- Rear end of a bulldozer's fan-drive pump: closes the case, takes both hoses and feeds the pistons. 400 a year.
- Datum: front face and shaft axis; distances run rearward.
- Housing: four M16 screws on a 128 mm square, pulled by up to 76 kN.
- Valve plate, sealing on the front face: 9 mm slots on a 92 mm circle, one of 130° above, three of 31° below at 49.5° steps.
- Bearing cup: 62 mm, 14 mm deep, on a 1 mm shim.
- Shaft tail: 26 mm, with an 80 mm impeller at 76 to 99 mm, fitted from behind.
- Cover, closing the impeller's chamber: on the rear face at 116.5 mm, 92 mm spigot with an O-ring, four M6 screws on an 82 mm square.
- Two actuator guides: M16 x 1.5, 80 mm to either side, oil-fed.
- Suction, 192 L/min: SAE J518 code 61, 2 1/2 inch, at 41.5 mm, 101 mm up.
- Delivery, 280 bar: code 62, 1 1/4 inch, at 35.5 mm, 101 mm down.
- Control valve: side pad at 43.5 mm, 112 mm out.

Suction oil has to pass from the hose through the impeller and forward again to the valve plate. Such curved ways need cores, and 400 a year doesn't pay for metal moulds, so I chose a sand casting. Ductile iron suits the 280 bar on the delivery side.

Cores form a 112 mm ring chamber round the impeller, two ducts past the inlet and a gallery behind the suction kidney. The inlet's 44 mm throat carries 192 L/min at 2.1 m/s.

On the delivery side I cut three 22° slots. The bridges between them, about 17 mm wide, tie the 10.5 mm wall beside the bearing seat. Two 14 mm drillings join the outer slots to the delivery port. They start inside its 32 mm mouth, so they need no plugs.

The front face is ground, because the valve plate seals directly on it. The shaft tail runs in a 26.15 mm bore, whose narrow gap parts the case from the inlet.

CAD program (CadQuery, mm):

```python
"""Port block. x runs forward along the shaft from the pump's mounting face, so the block's front face lies at x = -236.5; z is up, and the control valve's pad faces -y."""

import math
import cadquery as cq

FORE, AFT, ABOVE, BELOW, FAR = (1, 0, 0), (-1, 0, 0), (0, 0, 1), (0, 0, -1), (0, 1, 0)


def polar(r, angle):
    return r * math.cos(math.radians(angle)), r * math.sin(math.radians(angle))


def four(a, b):
    return [(a, b), (-a, b), (-a, -b), (a, -b)]


DRAFT = 1.5
BREAK = 0.5
JOINT_X = -236
RIM_X = -224
RIM = [(108, 31), (90, 43), (86, 62), (57, 97), (0, 99)]
CASE_BOLTS = four(64, 64)
DOWELS = [(25, 87), (-12, -87)]
DOWEL = (8, 20)
REAR_BEARING_OD = 62  # ISO 355, 32206
REAR_CUP_X = -250.5
SHIM = (50, 62, 1)
CUP_PLAY = 0.015
PITCH_R = 46
KIDNEY_W = 9
BRIDGE_ARC = 50
PLATE_PIN = (5, 16)
TAIL_D = 26
TAIL_PLAY = 0.15
ACTUATOR_Y = 80
GUIDE_THREAD = (16, 1.5, 20)
GUIDE_BORE = 8
FEED_D = 6
GASKET_T = 0.5
BLOCK_X = JOINT_X - GASKET_T
BLOCK_RIM_X, BLOCK_SEAT_X, BLOCK_LUG_X, REAR_X, REAR_R, HEAD_ROOM = -253, -257, -267, -353, 65, (26, 60)
PORT_Z, TOWER_W, TOWER_X, SPARE_BOSS = 101, 116, (-321, -314, -303), (-330, -50, 35)  # the hose flanges clear the housing's rim
COVER_BOLTS = four(41, 41)
COVER_BOLT = (6, 20)
COVER_LEAD_IN = 95
SUCTION_X, SUCTION_D, THROAT_X, THROAT_D = -278, 63, -284, 44  # SAE J518 code 61, 2 1/2 inch
SUCTION_BOLTS = [(SUCTION_X + x, y, PORT_Z) for x, y in four(25.4, 44.45)]  # one holds the eye bolt until the pump is piped up
DELIVERY_X, DELIVERY_D, DELIVERY_END_Z = -272, 32, -41  # SAE J518 code 62, 1 1/4 inch
DELIVERY_BOLTS = [(DELIVERY_X + x, y, -PORT_Z) for x, y in four(15.9, 33.35)]
SUCTION_W, SUCTION_DEPTH, DELIVERY_DEPTH, BLOCK_SLOT_ARC, BRANCH_D, FEED_RIB_R = 13, 12, 26, 22, 14, 10
EYE_D, EYE_X, CHAMBER_D, CHAMBER_X, RING_R, RING_X, INLET_WALL = 50, -262, 92, -314, 56, (-333, -312), 6
GALLERY = (12, 168), [(-244, 38), (-244, 54), (-266, 54), (-266, 38)]  # arc and (x, r) corners
DUCTS = (-5, 185), [(-257, 32), (-257, 55), (-322, 55), (-322, 41), (-308, 41), (-308, 32)]
IMPELLER_D = 80
VALVE_X, PAD_Y, PAD = -280, -112, (29, 28)
BOLT_STEP = 16.5
VALVE_BOLT = (6, 12)
EARS = [(BOLT_STEP, 9.5, 23), (-BOLT_STEP, 8.5, 8)]  # x, radius and height of each pair
P_Z = -12
A_Z = 0
T_Z = 18
WAY_D = 4
SUCTION_ARC, DELIVERY_ARC = [(start + BRIDGE_ARC / 2, start + 180 - BRIDGE_ARC / 2) for start in (0, 180)]
VALVE_BOLTS = [(x, -height, z) for x, _, height in EARS for z in (BOLT_STEP, -BOLT_STEP)]


# A set of holes is (places, way, d, depth) or (places, way, d, depth, pitch); with a pitch they are tapped
def drill(body, places, way, d, depth, pitch=None):
    """Cuts holes from a body; under a thread the tap drill goes three pitches further."""
    for p in places:
        body = body.cut(cq.Solid.makeCylinder(d / 2, depth, cq.Vector(*p), cq.Vector(*way)))
        if pitch:
            body = body.cut(cq.Solid.makeCylinder((d - pitch) / 2, depth + 3 * pitch, cq.Vector(*p), cq.Vector(*way)))
    return body


def sink(body, places, way, d, *_):
    """Chamfers the mouths of holes in a body."""
    for p in places:
        body = body.cut(cq.Solid.makeCone(d / 2 + BREAK, d / 2, BREAK, cq.Vector(*p), cq.Vector(*way)))
    return body


def toward(start, end, d):
    """A slanted drilling between two points."""
    run = cq.Vector(*end) - cq.Vector(*start)
    return [start], run.normalized().toTuple(), d, run.Length


def corners(quarter):
    """A quarter of an outline, mirrored both ways."""
    half = quarter + [(-y, z) for y, z in reversed(quarter) if y]
    return half + [(y, -z) for y, z in reversed(half)]


def rounded(points, radius):
    """A polygon with round corners."""
    return cq.Sketch().polygon([*points, points[0]]).vertices().fillet(radius)


def on_mouth(edge):
    """Whether an edge lies where a bolt's counterbore breaks out of the casting."""
    p = edge.positionAt(0.5)
    return p.x < BLOCK_SEAT_X - 0.1 and any(
        abs(math.hypot(p.y - y, p.z - z) - HEAD_ROOM[0] / 2) < 0.01 for y, z in CASE_BOLTS
    )


def web(points, width, radius, y=0):
    """A drafted cast bar across the pump, from the (x, z) corners of its side view."""
    side = cq.Workplane("XZ").placeSketch(rounded(points, radius))
    near = side.extrude(width / 2 - y, taper=DRAFT)
    far = side.extrude(width / 2 + y, taper=DRAFT).mirror("XZ")
    return near.union(far).edges("<Y or >Y").fillet(radius / 2)


def kidney(start, end, width, depth):
    """A slot along the pistons' circle, sunk from the block's front."""
    inner, outer, middle = PITCH_R - width / 2, PITCH_R + width / 2, (start + end) / 2

    def tip(angle, turn):
        (y, z), (dy, dz) = polar(PITCH_R, angle), polar(width / 2, angle + turn)
        return y + dy, z + dz

    return (
        cq.Workplane("YZ", origin=(BLOCK_X, 0, 0))
        .moveTo(*polar(outer, start))
        .threePointArc(polar(outer, middle), polar(outer, end))
        .threePointArc(tip(end, 90), polar(inner, end))
        .threePointArc(polar(inner, middle), polar(inner, start))
        .threePointArc(tip(start, -90), polar(outer, start))
        .close()
        .extrude(-depth)
    )


TAPPING = polar(PITCH_R, DELIVERY_ARC[0])  # here the valve draws its oil from the delivery kidney
BIAS_FEED = toward((VALVE_X - 1, -7, -PORT_Z), (VALVE_X - 1, ACTUATOR_Y, 0), FEED_D)  # drilled through the delivery port
BRANCHES = [toward((DELIVERY_X + 2, -5 * side, -PORT_Z), (BLOCK_X - DELIVERY_DEPTH, *polar(PITCH_R, 270 + 58 * side)), BRANCH_D) for side in (1, -1)]  # likewise


def block_casting():
    """The port block's outside."""
    side = RIM[0][0] + 1
    casting = (
        cq.Workplane("YZ", origin=(BLOCK_X, 0, 0))
        .polyline(corners(RIM))
        .close()
        .extrude(BLOCK_LUG_X - 4 - BLOCK_X)
        .edges("|X")
        .filter(lambda e: abs(e.Center().y) > 1)
        .fillet(7)
    )
    lugs = (
        cq.Workplane("XY")
        .polyline([(BLOCK_X, -side), (BLOCK_X, side), (BLOCK_LUG_X, side), (BLOCK_LUG_X - 3, 0), (BLOCK_LUG_X, -side)])
        .close()
        .extrude(side, both=True)
    )
    relief = (  # the rim is thin between the lugs
        cq.Workplane("XZ", origin=(BLOCK_RIM_X - 20, -ACTUATOR_Y - 14, 0))
        .placeSketch(cq.Sketch().rect(40, 96).vertices().fillet(6))
        .extrude(20, taper=-DRAFT)
    )
    casting = casting.intersect(lugs).cut(relief).cut(relief.mirror("XZ"))

    tower = [(RIM_X, PORT_Z + 18), (TOWER_X[0], PORT_Z + 18), (TOWER_X[1], 0), (TOWER_X[2], -30), (TOWER_X[2], -PORT_Z - 18), (RIM_X, -PORT_Z - 18)]
    casting = casting.union(web(tower, TOWER_W, 10))
    casting = casting.union(web([(VALVE_X + 3 + x, z) for x, z in four(*PAD)], 218, 8, y=-14))
    casting = casting.union(cq.Workplane("YZ", origin=(BLOCK_LUG_X, 0, 0)).circle(REAR_R).extrude(REAR_X - BLOCK_LUG_X))

    (start,), way, _, depth = BIAS_FEED
    rib_start = cq.Vector(*start) + cq.Vector(*way) * (TOWER_W / 2)
    rib = cq.Solid.makeCylinder(FEED_RIB_R, depth + FEED_D / 2 - TOWER_W / 2, rib_start, cq.Vector(*way))
    casting = casting.union(rib)  # a rib covers this drilling

    boss = cq.Workplane("YZ", origin=SPARE_BOSS).circle(10).extrude(26).faces("<X").edges().fillet(8)
    machined = (
        cq.Workplane("XY")
        .box(-REAR_X, -3 * PAD_Y, 2 * PORT_Z, centered=(False, False, True))
        .translate((BLOCK_X + REAR_X, PAD_Y, 0))
    )
    return casting.union(boss).intersect(machined)


def charge_ways():
    """Cored: a ring chamber round the impeller, two ducts from it past the inlet, and a gallery behind the suction kidney."""
    gallery, ducts = [
        cq.Workplane("XY")
        .placeSketch(rounded(points, 3))
        .revolve(end - start, (0, 0, 0), (1, 0, 0))
        .rotate((0, 0, 0), (1, 0, 0), start)
        for (start, end), points in (GALLERY, DUCTS)
    ]
    inlet = cq.Workplane("XY", origin=(THROAT_X, 0, 0)).circle(THROAT_D / 2 + INLET_WALL).extrude(REAR_R)
    inlet = inlet.union(
        cq.Workplane("XY", origin=(THROAT_X - THROAT_D, 0, 0))
        .box(THROAT_D, THROAT_D / 2 + 2 * INLET_WALL, REAR_R, centered=(False, True, False))
    )
    ring = (
        cq.Workplane("YZ", origin=(RING_X[0], 0, 0))
        .circle(RING_R)
        .extrude(RING_X[1] - RING_X[0])
        .edges("%CIRCLE")
        .fillet(5)
    )
    ring = drill(ring, [(RING_X[0], 0, 0)], FORE, IMPELLER_D, RING_X[1] - RING_X[0])
    return gallery.union(ducts).cut(inlet).union(ring)


BLOCK_SLOTS = [DELIVERY_ARC[0] + (DELIVERY_ARC[1] - DELIVERY_ARC[0] - BLOCK_SLOT_ARC) * k / 2 for k in range(3)]  # wide bridges between them tie the inner wall
BLOCK_KIDNEYS = [(SUCTION_ARC, SUCTION_W, SUCTION_DEPTH), *[((start, start + BLOCK_SLOT_ARC), KIDNEY_W, DELIVERY_DEPTH) for start in BLOCK_SLOTS]]
SUCTION = ([(SUCTION_X, 0, PORT_Z)], BELOW, SUCTION_D, 36)
DELIVERY = ([(DELIVERY_X, 0, -PORT_Z)], ABOVE, DELIVERY_D, PORT_Z + DELIVERY_END_Z)
PORT_THREADS = [(SUCTION_BOLTS, BELOW, 12, 24, 1.75), (DELIVERY_BOLTS, ABOVE, 14, 25, 2)]
BLOCK_BORES = [
    ([(BLOCK_X, 0, 0)], AFT, REAR_BEARING_OD + CUP_PLAY, BLOCK_X - REAR_CUP_X + SHIM[2]),
    ([(BLOCK_X, 0, 0)], AFT, TAIL_D + TAIL_PLAY, BLOCK_X - EYE_X),
    ([(REAR_X, 0, 0)], FORE, CHAMBER_D, CHAMBER_X - REAR_X),
    ([(REAR_X, 0, 0)], FORE, EYE_D, EYE_X - REAR_X),
    SUCTION,
    ([(THROAT_X, 0, PORT_Z)], BELOW, THROAT_D, PORT_Z),
    *BRANCHES,
    DELIVERY,
    ([(BLOCK_SEAT_X - HEAD_ROOM[1], *p) for p in CASE_BOLTS], FORE, *HEAD_ROOM),
]
BLOCK_PINS = [([(BLOCK_X, *p) for p in DOWELS], AFT, DOWEL[0], 10), ([(BLOCK_X, PITCH_R, 0)], AFT, PLATE_PIN[0], 12)]
BLOCK_HOLES = [
    ([(BLOCK_X, *p) for p in CASE_BOLTS], AFT, 17.5, BLOCK_X - BLOCK_SEAT_X),
    ([(BLOCK_X, y, 0) for y in (ACTUATOR_Y, -ACTUATOR_Y)], AFT, FEED_D, BLOCK_X - VALVE_X + 5),
    ([(BLOCK_X, y, 0) for y in (ACTUATOR_Y, -ACTUATOR_Y)], AFT, GUIDE_THREAD[0], GUIDE_THREAD[2] + 3, GUIDE_THREAD[1]),
    ([(BLOCK_X, -ACTUATOR_Y, T_Z)], AFT, 5, BLOCK_X - VALVE_X + 3),  # the valve drains into the case
    ([(REAR_X, *p) for p in COVER_BOLTS], FORE, COVER_BOLT[0], 15, 1),
    ([(VALVE_X + x, PAD_Y, z) for x, _, z in VALVE_BOLTS], FAR, VALVE_BOLT[0], 14, 1),
    ([(VALVE_X, PAD_Y, z) for z in (A_Z, T_Z)], FAR, WAY_D, -PAD_Y - ACTUATOR_Y),
    ([(BLOCK_X, *TAPPING)], AFT, GUIDE_BORE, BLOCK_X - VALVE_X + 4),
]
BLOCK_FEEDS = [toward((VALVE_X, PAD_Y - 0.3, P_Z), (VALVE_X, *TAPPING), WAY_D), BIAS_FEED]

block = block_casting().faces(">X or <X or <Z or <Y").edges().chamfer(BREAK)

# the same chamfer round the suction pad
block = block.cut(cq.Workplane("XY", origin=(SUCTION_X, 0, PORT_Z - BREAK)).box(300, 300, 10, centered=(True, True, False)))
pad = block.faces(">Z").val()
center = pad.Center()
pad_top = pad.translate(center * -1).scale(1 - 2 * BREAK / TOWER_W).translate(center + cq.Vector(0, 0, BREAK))
block = block.union(cq.Workplane(obj=cq.Solid.makeLoft([pad.outerWire(), pad_top.outerWire()], True)))

block = block.cut(charge_ways())
for arc, width, depth in BLOCK_KIDNEYS:
    block = block.cut(kidney(*arc, width, depth))
block = block.cut(
    cq.Solid.makeCone(COVER_LEAD_IN / 2, CHAMBER_D / 2, (COVER_LEAD_IN - CHAMBER_D) / 2, cq.Vector(REAR_X, 0, 0), cq.Vector(*FORE))
)
for holes in (*BLOCK_BORES, *BLOCK_PINS, *BLOCK_HOLES, *PORT_THREADS, *BLOCK_FEEDS):
    block = drill(block, *holes)
for holes in (SUCTION, DELIVERY, *PORT_THREADS):
    block = sink(block, *holes)
block = block.edges().filter(on_mouth).chamfer(BREAK)

result = block
```
